If the tug traps its operator, his body pushes a button at the handle's tip and the tug drives away. Design that button. Datum: throttle axis; x forward, y across, z up, in mm.

Two fixed 10 mm bushes lie on the axis from y ±21 to ±31; they and the switch below go in after the button. Throttle wings turn outside ±31.6. The head ends in a drum 64 in diameter and 54 wide. Its front has a socket 15.2 wide and 8.6 high, with its floor at x 25. Two springs, 9 outside and 7.6 inside, start at x 24, y ±17, and are 13 long at rest.

A passage (y −9.6 to 3.6, z −13.6 to −6.4) leads back to a switch roller that faces rearward. Pressed 2.4, the roller's end is at x −40.4; it clicks at 2.0. Hold it pressed at rest and free it within 1 mm of a 3 mm stroke. A body may push with 500 N, in rain. Sixty a year.

The button is a hollow drum, 84 mm in diameter and 62 mm wide, open at the back. It wraps 112° above and below the front, so a push from a slant also meets it. PA12 powder printing makes shell, guides and switch arm in one piece.

Slots in the side walls ride on the bushes, and their ends hold the button at rest. A 14 × 8 mm tongue runs in the socket and meets its floor after 3 mm. At 500 N it sees 4.5 MPa.

A thin arm passes back through the head and hooks behind the roller. At rest it holds the switch 0.4 mm past its click. Pushing the button moves the hook away, so the switch opens early and can never be crushed.

The walls are 3.5 mm, which leaves 0.5 mm to the drum and 0.6 mm to the wings at each side. Two 6.8 mm spigots keep the springs in place.

The model, in build123d:

```python
"""Belly button."""

import math
from build123d import *

SWITCH_HINGE = (-8.6, 7.6)  # of the lever
SWITCH_LEVER = (16, 3.6, 12.5, 10.5)  # length, width, slope at rest, swing
SWITCH_ROLLER = (4.8, 3.4)  # diameter, axis above the lever
SWITCH_HELD = 9  # the lever's turn when it is pressed 2.4: midway between switching, at 2, and its stop, at 2.8
BUTTON_R, BUTTON_W, BUTTON_WALL, BUTTON_WRAP, BUTTON_TRAVEL = 42, 62, 3.5, 112, 3
BELLY_SWITCH_AT = (-26, 6.8)
TAIL_Y, TAIL_Z, TAIL_T = (-9, 3), (-13, -7), 4
TONGUE_X, TONGUE = 28, (14, 8)  # guides the button and stops it on the floor of the head's socket
BELLY_SPRING = (9, 0.7, 24, 37, 17)  # outer, wire, from x, to x, at y
THROTTLE_BUSH = (10, 21, 31)  # diameter, and from where to where across the head
UP = (Align.CENTER, Align.CENTER, Align.MIN)
DOWN = (Align.CENTER, Align.CENTER, Align.MAX)
X, Y, Z = Vector(1, 0, 0), Vector(0, 1, 0), Vector(0, 0, 1)
SIDES = (-1, 1)


def sin(degrees):
    return math.sin(math.radians(degrees))


def cos(degrees):
    return math.cos(math.radians(degrees))


def polar(radius, degrees, x=0, y=0):
    return (x + radius * cos(degrees), y + radius * sin(degrees))


def at(origin, z=Z, x=None):
    return Location(Plane(origin, x_dir=x, z_dir=z))


def block(x, y, z):
    """A box between two values on each axis."""
    return Solid.make_box(x[1] - x[0], y[1] - y[0], z[1] - z[0], Plane((x[0], y[0], z[0])))


def across(x=0, y=0, z=0):
    return at((x, y, z), Y, X)


def roller_top(turn):
    """How far a switch's roller stands above its holes, with the lever pressed by this angle."""
    (reach, _, lift, _), (roller, rise) = SWITCH_LEVER, SWITCH_ROLLER
    return SWITCH_HINGE[1] + reach * sin(lift - turn) + rise * cos(lift - turn) + roller / 2


tab = BELLY_SWITCH_AT[0] - roller_top(SWITCH_HELD)
inner = BUTTON_R - BUTTON_WALL
spring_d, wire, _, seat, spring_y = BELLY_SPRING
with BuildPart() as button:
    with BuildSketch(Plane.XZ):
        with BuildLine():
            CenterArc((0, 0), BUTTON_R, -BUTTON_WRAP, 2 * BUTTON_WRAP)
            Line(polar(BUTTON_R, BUTTON_WRAP), polar(BUTTON_R, -BUTTON_WRAP))
        make_face()
    extrude(amount=BUTTON_W / 2, both=True)
    fillet(button.edges().filter_by(GeomType.CIRCLE), 3)
    with Locations(across()):
        Cylinder(inner, BUTTON_W - 2 * BUTTON_WALL, mode=Mode.SUBTRACT)
    with BuildSketch(Plane.XZ):
        with Locations(((BUTTON_TRAVEL + 1) / 2, 0)):
            SlotOverall(THROTTLE_BUSH[0] + BUTTON_TRAVEL + 1, THROTTLE_BUSH[0] + 0.6)  # rides on the throttle's bushes
    extrude(amount=BUTTON_W, both=True, mode=Mode.SUBTRACT)
    add(block((tab, inner), (TAIL_Y[0], TAIL_Y[0] + TAIL_T), TAIL_Z))
    add(block((tab - TAIL_T, tab), TAIL_Y, TAIL_Z))
    with Locations(at((TONGUE_X, 0, 0), X, Y)):
        Box(*TONGUE, inner - TONGUE_X + 1, align=UP)
    with Locations(*[at((seat, side * spring_y, 0), X) for side in SIDES]):
        Cylinder(spring_d / 2 + 1, 3, align=UP)
        Cylinder(spring_d / 2 - wire - 0.4, 4, align=DOWN)

result = button.part
```
